In a sparking toy, a small lever presses a flint on a grit wheel. Please design the spring that loads the lever.

The lever pivots on a 3.0 mm post, and the spring may sit on the same post, anywhere within 9 mm either side of the toy's middle. Looking along the post, the lever's plate is 3 mm below the axis. It has a 1.6 mm eye 6.7 mm out from the axis, 1 mm right of the middle. On the same side, a fixed lug faces down 2.2 mm above the axis, from 3.8 to 6.8 mm out. It begins 2.5 mm left of the middle and runs on to the left.

We need 3.4 N mm on the lever with a new flint. While the flint wears, the lever turns 15 degrees, and at least 2.5 N mm must be left. The spring is put in slack, and hooked under the lug later. Dry, 50,000 a year.

Eye and lug lie on the same side of the post, one below and one above, so a torsion spring round the post reaches both with straight legs.

The torque must not fade with wear, which asks for a soft spring. Wire of 0.4 mm in 8.5 turns of 4 mm mean diameter gives 206,000 × 0.4⁴ / (64 × 4 × 8.5) = 2.4 N mm per radian. Wound up by about 80 degrees it gives 3.4 N mm, and 15 degrees of wear cost only 0.6. With half the turns the loss would double and the torque would fall below the limit. The bending stress is 32 × 3.4 / (π × 0.4³) = 540 MPa, easy for music wire.

The coil's bore is 3.6 mm, which leaves 0.3 mm round the post. A pitch of 0.55 mm keeps the turns from rubbing and carries the upper leg 4.7 mm across, under the lug. Both legs are 7 mm long. The lower one ends in a 2 mm hook for the lever's eye; the upper is plain, so it slips under the lug.

CAD program (CadQuery, mm):

```python
"""Flint spring. Hooks into the lever and bears under the fixed lug, and so presses the flint on the grit.

Drawn as fitted, wound up by 80 degrees. It is coiled with its legs about 88 degrees apart, not the 8 degrees drawn here.
The origin is on the post's axis, 1 mm right of the toy's middle, and Z runs to the left. The brief's "below" is +X and its "out" is -Y,
both turned 7.6 degrees clockwise as seen from +Z"""

from math import asin, atan2, cos, degrees, hypot, radians, sin
import cadquery as cq

def along(start, distance, angle):
    """The point at a distance and an angle from another."""
    return start[0] + distance * cos(radians(angle)), start[1] + distance * sin(radians(angle))


LEVER_DROP = 3
COIL_WIRE = 0.4
COIL_R = 2
COIL_PITCH = 0.55
COIL_TURNS = 8.5
COIL_LEG = 7
COIL_HOOK, COIL_BEND, COIL_EYE = 2, 0.8, 1.6
COIL_BEARS = COIL_LEG - COIL_EYE / 2
COIL_DROOP = degrees(asin((LEVER_DROP - COIL_WIRE / 2) / hypot(COIL_BEARS, COIL_R)) - atan2(COIL_R, COIL_BEARS))
COIL_SWEEP = 360 * COIL_TURNS - COIL_DROOP
COIL_TIPS = [(COIL_R + COIL_HOOK, -COIL_LEG, 0), (*along(along((0, 0), COIL_R, COIL_SWEEP), COIL_LEG, COIL_SWEEP + 90), COIL_PITCH * COIL_SWEEP / 360)]

helix = cq.Wire.makeHelix(COIL_PITCH, COIL_PITCH * COIL_SWEEP / 360, COIL_R)
coil = cq.Workplane("XZ").moveTo(COIL_R, 0).circle(COIL_WIRE / 2).sweep(helix, isFrenet=True)
lower, upper = coil.faces("<Z").val(), coil.faces(">Z").val()

leg = cq.Solid.extrudeLinear(upper, upper.normalAt() * COIL_LEG)
hook_path = (
    cq.Workplane("XY")
    .moveTo(COIL_R, 0)
    .lineTo(COIL_R, -COIL_LEG + COIL_BEND)
    .tangentArcPoint((COIL_BEND, -COIL_BEND))
    .lineTo(*COIL_TIPS[0][:2])
    .wire()
    .val()
)
hook = cq.Solid.sweep(lower, hook_path)

result = coil.union(cq.Workplane(obj=leg)).union(cq.Workplane(obj=hook))
```
